This is the lower half of a suction fan's housing. Datum: the chassis seat, z = 0 on the fan's axis, z up.

- The seat is a ring from 64 to 67.6 mm across. A 2 mm foam gasket on it is squeezed to 1.2 mm.
- Four chassis bosses end at z 13.8, at (±36, 24) and (±42, −10), for 2.9 mm screws.
- The upper half rests on yours at z 15.8. Vanes under it reach a 71.2 mm circle there and must centre it, with motor and impeller, within 0.1 mm.
- The impeller is 64 mm across and turns at 25,000 rpm. Its intake neck, 24 mm inside and 26.8 mm outside, ends at z 3.3; its underside lies at z 5.3.

Air inside stands up to 3 kPa above the air below your floor, and must not leak back past the neck. The air is damp. Quantity: 30,000 a year.

Two fits matter: the bore that centres the upper half, and the gap round the spinning neck. The load is small: 3 kPa on a 64 mm disc is 9.7 N, pressing the housing onto its seat. Injection-moulded ABS with walls of about 1.8 mm is enough.

The bore is 71.4 mm at its mouth, which leaves the vanes 0.07 mm a side. It narrows to 71.1 mm at the floor for draft.

Round the 24 mm intake, a ring 1.2 mm high has a bore of 27.4 mm, so the neck runs with 0.3 mm of radial gap. The floor inside the ring is sunk by 0.4 mm, which gives the neck's end 0.7 mm.

The outer lower edge is rounded by 2.8 mm. That leaves a flat 69 mm across, still wider than the seat. Four lugs, 2 mm thick, fill the space between the bosses and the upper half.

The part in build123d (millimetres):

```python
"""Fan inlet. The chassis seat, z = 0 in the brief, lies at z = 16.7 here."""

import math
from build123d import *

THIN = 1.8  # wall of the small mouldings
RIB_DRAFT = 0.6  # ribs, bosses and bores
CORNER_R, ROOT_R = 1, 0.5  # inside corners between walls, and at the roots of ribs and bosses
GAP = 0.3  # between mouldings that slide
CLEAR = 3.3
FOAM = 2
PLATE_T = 2
FAN_SEAT_Z = 16.7
FAN_D, FAN_Z, FAN_TOP = 75, FAN_SEAT_Z + 0.6 * FOAM, 32.5
FAN_FRONT_SCREW, FAN_REAR_SCREW = (36, 24), (42, -10)
FAN_EYE = 24
STANDING = (Align.CENTER, Align.CENTER, Align.MIN)
CUT = Mode.SUBTRACT
ORIGIN = [(0, 0)]


def paired(*places):
    """Places with their mirror images across the centre line."""
    return [(side * x, y) for x, y, *_ in places for side in ((1, -1) if x else (1,))]


def lean(height, draft=RIB_DRAFT):
    return abs(height) * math.tan(math.radians(draft))


def oblong(at, width, length, radius=0):
    with BuildSketch() as sketch:
        with Locations(at):
            RectangleRounded(width, length, radius) if radius else Rectangle(width, length)
    return sketch.sketch


def between(x0, y0, x1, y1, radius=0):
    return oblong(((x0 + x1) / 2, (y0 + y1) / 2), abs(x1 - x0), abs(y1 - y0), radius)


def tapered(sketch, z0, z1, draft=RIB_DRAFT, edge_r=0):
    """The sketch at z0, narrowing toward z1, where its edge may be rounded."""
    with BuildPart() as prism:
        extrude(sketch, amount=abs(z1 - z0), dir=(0, 0, 1), taper=draft)
        if edge_r:
            fillet(prism.faces().sort_by(Axis.Z)[-1].edges(), edge_r)
    solid = prism.solid() if z1 > z0 else prism.solid().mirror(Plane.XY)
    return solid.moved(Location((0, 0, z0)))


def slab(sketch, z0, z1):
    return tapered(sketch, z0, z1, 0)


def bosses(places, d, root, tip, mode=Mode.ADD, draft=RIB_DRAFT):
    """Drafted round bosses, or bores, that are d across at their tip."""
    radii = [d / 2 + lean(tip - root, draft), d / 2][:: 1 if tip > root else -1]
    with Locations(*[(x, y, min(root, tip)) for x, y in places]):
        Cone(*radii, abs(tip - root), align=STANDING, mode=mode)


def rounds(places, d, z0, z1, mode=Mode.ADD):
    with Locations(*[(x, y, min(z0, z1)) for x, y in places]):
        Cylinder(d / 2, abs(z1 - z0), align=STANDING, mode=mode)


def holes(places, d, z0, z1):
    rounds(places, d, z0, z1, CUT)


def roots(body, z, way):
    """The inside corners where walls, ribs and bosses stand on the level z, toward way, 1 or -1."""
    faces = body.faces()
    level = faces.filter_by(Plane.XY).filter_by(lambda face: abs(face.center().Z - z) < 0.01 and way * face.normal_at().Z > 0)
    standing = set(faces.filter_by(lambda face: way * (face.center().Z - z) > ROOT_R).edges())
    return level.edges().filter_by(lambda edge: edge in standing)


FAN_SCREWS = paired(FAN_FRONT_SCREW, FAN_REAR_SCREW)


def fan_plate():
    """The fan housing's outline with its four lugs."""
    with BuildSketch() as sketch:
        Circle(FAN_D / 2)
        for x, y in FAN_SCREWS:
            add(Rot(0, 0, math.degrees(math.atan2(y, x))) * between(FAN_D / 4, -4, math.hypot(x, y) + 4, 4, 3.5))
    return sketch.sketch


floor = FAN_Z + THIN
with BuildPart() as inlet:
    add(slab(fan_plate(), FAN_TOP - PLATE_T, FAN_TOP))
    bosses(ORIGIN, FAN_D - 2 * lean(FAN_TOP - PLATE_T - FAN_Z), FAN_TOP - PLATE_T, FAN_Z)
    bosses(ORIGIN, FAN_D - 2 * THIN - 0.3, FAN_TOP, floor, CUT)
    fillet(roots(inlet, floor, 1), CORNER_R)
    fillet(inlet.edges().group_by(Axis.Z)[0], CORNER_R + THIN)
    rounds(ORIGIN, FAN_EYE + 7, floor, floor + 1.2)  # labyrinth round the impeller's eye
    holes(ORIGIN, FAN_EYE + 2.8 + 2 * GAP, floor - 0.4, floor + 1.2)
    holes(ORIGIN, FAN_EYE, FAN_Z, floor)
    holes(FAN_SCREWS, CLEAR, FAN_Z, FAN_TOP)

result = inlet.part
```
